In each pole of a 30 A breaker, a short circuit must trip at once. The pole's current flows up a bimetal strip; a yoke round the strip attracts an armature on the trip bar.

Datum, mm: the pole's middle (x), the rear face of the load strap (y, toward the armature), the case's mounting face (z).
- Load strap, the only support: edges at x ±8, y 0–2.5, z 16.5–20.5.
- Bimetal: 14 wide; between z 42 and 57 it lies at y 3.8–7.4 when cold, and bends toward the armature. It must stay free.
- Armature: 25 wide, from z 42.5 upward. Pulled in, its face is at y 10.7; at rest it stands 3 off at z 49.5.
- Case walls: x ±14.7 and, above z 24, y 0.7. A 4.6 thick braid rises at x 10–14.7, y 1.5–6.6.
- Pull-in at about 650 A, an estimate to be tested.
- The strap warms in service.
- 9,000 a year.

The yoke is a hat section of 1.2 mm DC01, a soft steel that carries the flux and forms well. At 9,000 a year a stamping die pays.

The channel is 16 mm wide inside, which leaves 1 mm on each side of the bimetal. Its web stands at least 1.2 mm behind the cold strip, and its front is open, so the strip can bend toward the armature.

The sides end in brims that reach x ±13. Each has a flat pole face 3 mm wide, of which the armature covers 2.5 mm, where a plain channel would offer only the sheet's 1.2 mm edge. The brims lie in front of the braid, so it can rise beside the channel.

Two narrow legs run 22 mm down to the load strap and are brazed to its edges. The yoke therefore hangs on the strap alone and puts no force on the bimetal. Nickel plating protects the steel and takes the solder.

CAD program (OpenSCAD, mm):

```openscad
// Magnet. A soft-iron hat round the bimetal: some 650 A draw the armature to its brims. Its legs are brazed to the load strap's edges.
// x and z are the brief's; the load strap's rear face, the brief's y 0, lies at y = 34.7 here.

$fn = 96;
eps = 0.01;

CASE_SPLIT = 64;
CHAMBER = [35.4, 147.1];
LUG_FLOOR = 24;
STRAP_SEAT = 33.9;
LAP = [16.5, 22];                    // z from and to, on the load strap
JOGGLE = [0.8, 4.5];                 // the step and run below it
MAGNET_T = 1.2;
MAGNET_Z = [42.5, 56.5];
MAGNET_HALF = 8;
MAGNET_BACK = 37.3;
POLE_HALF = 13;
TRIP_AT = [46, CASE_SPLIT];
POLE_FACE = TRIP_AT[0] - MAGNET_T / 2;

t = MAGNET_T;
r = 0.8;                             // inside radius of the bends
low = MAGNET_Z[0];
top = MAGNET_Z[1];
heel = STRAP_SEAT + JOGGLE[0];
foot = LAP[0] - 1.5;

function heading(p, q) = atan2(q[1] - p[1], q[0] - p[0]);

// The arc that rounds corner p, on the way from o to q, with radius p[2].
function corner(o, p, q) =
    let (
        a = heading(o, p),
        bend = (heading(p, q) - a + 540) % 360 - 180,
        side = sign(bend),
        run = p[2] * tan(abs(bend) / 2),
        cx = p[0] - run * cos(a) - side * p[2] * sin(a),
        cy = p[1] - run * sin(a) + side * p[2] * cos(a),
        n = ceil($fn * abs(bend) / 360)
    )
    [for (k = [0:n])
        let (w = a - 90 * side + bend * k / n)
        [cx + p[2] * cos(w), cy + p[2] * sin(w)]];

// A polygon; a third number rounds that corner.
module outline(points) {
    n = len(points);
    polygon([
        for (i = [0:n - 1])
            let (p = points[i])
            each len(p) > 2
                ? corner(points[(i + n - 1) % n], p, points[(i + 1) % n])
                : [p]
    ]);
}

// The section of the bent sheet, in (x, y).
module hat() {
    half = [
        [MAGNET_HALF + t, MAGNET_BACK - t, r + t],
        [MAGNET_HALF + t, POLE_FACE - t, r],
        [POLE_HALF, POLE_FACE - t],
        [POLE_HALF, POLE_FACE],
        [MAGNET_HALF, POLE_FACE, r + t],
        [MAGNET_HALF, MAGNET_BACK, r]
    ];
    outline(concat(half, [
        for (i = [len(half) - 1:-1:0])
            let (p = half[i])
            len(p) > 2 ? [-p[0], p[1], p[2]] : [-p[0], p[1]]
    ]));
}

// The side of a leg, in (y, z).
module leg() {
    outline([
        [MAGNET_BACK + 1, low],
        [MAGNET_BACK + 1, low + eps],
        [POLE_FACE - t - 1, low + eps],
        [POLE_FACE - t - 1, low],
        [heel + 4, foot, 1],
        [heel, foot, 1],
        [heel, LAP[1] - 2, 1],
        [CHAMBER[0] + 0.3, LUG_FLOOR, 1]
    ]);
}

union() {
    translate([0, 0, low])
        linear_extrude(top - low)
            hat();
    for (m = [0, 1])
        mirror([m, 0, 0])
            translate([MAGNET_HALF, 0, 0])
                rotate([90, 0, 90])
                    linear_extrude(t)
                        leg();
}
```
